In our vacuum interrupters each contact disc sits on the rim of a copper cup. Six slanted slots in the cup's wall lead the current round the axis, and the magnetic field this makes keeps the arc spread out. Slots and brazing heat leave that wall weak. Design a support inside the cup that takes the contact force past it, without taking the current.

Datum: the cup's inner floor, on the axis. The cup is 60 mm inside, with a 1 mm radius at the floor. The back of the contact disc lies 22 mm above the floor. The support is brazed to the cup in the same furnace run as the rest.

The contacts are pressed together with 2500 N and meet at about 0.5 m/s, 10,000 times. All this is in high vacuum, so nothing may give off gas. Each interrupter has two cups; the year's need is 3600.

The support has to be stiff along the axis and a poor conductor. A plain ring of 304L does both. Its resistivity is about forty times that of copper, so nearly all the current stays in the cup's slotted wall. A copper ring would bypass the slots and weaken the field. The steel is also non-magnetic, stands the furnace and suits high vacuum.

It is turned and parted off tube, 56.5 mm outside and 49 inside. The wall is 3.75 mm thick. Less the outer chamfers, its end faces have 533 mm2, so 2500 N makes 4.7 MPa, which leaves ample reserve for the blow of closing.

The outside stays 1.75 mm clear of the cup, so the ring can't bridge the slots. The length is 22 mm, to fill the space between floor and disc; a shorter ring would leave the load on the copper wall. Both outer edges have 0.5 mm chamfers. One 3 mm hole crosses the wall at mid-height.

The part in OpenSCAD (millimetres):

```openscad
// Contact support. Carries the contact force past the cup's soft, slotted wall; being stainless, it takes little of the current.

$fn = 192;

EDGE = 0.5;  // chamfer of a machined edge
CUP_H = 32;
CUP_WALL = 9;
CONTACT_SPIGOT = 1;
BRACE_D = 56.5;
BRACE_BORE = 49;
BRACE_VENT = 3;
BRACE_H = CUP_H - CUP_WALL - CONTACT_SPIGOT;

// A turned tube with its outer edges broken.
module sleeve(outside, bore, length) {
    rotate_extrude()
        polygon([
            [bore / 2, 0],
            [outside / 2 - EDGE, 0],
            [outside / 2, EDGE],
            [outside / 2, length - EDGE],
            [outside / 2 - EDGE, length],
            [bore / 2, length]
        ]);
}

difference() {
    sleeve(BRACE_D, BRACE_BORE, BRACE_H);
    translate([0, 0, BRACE_H / 2])
        rotate([90, 0, 90])
            cylinder(d = BRACE_VENT, h = BRACE_D);
}
```
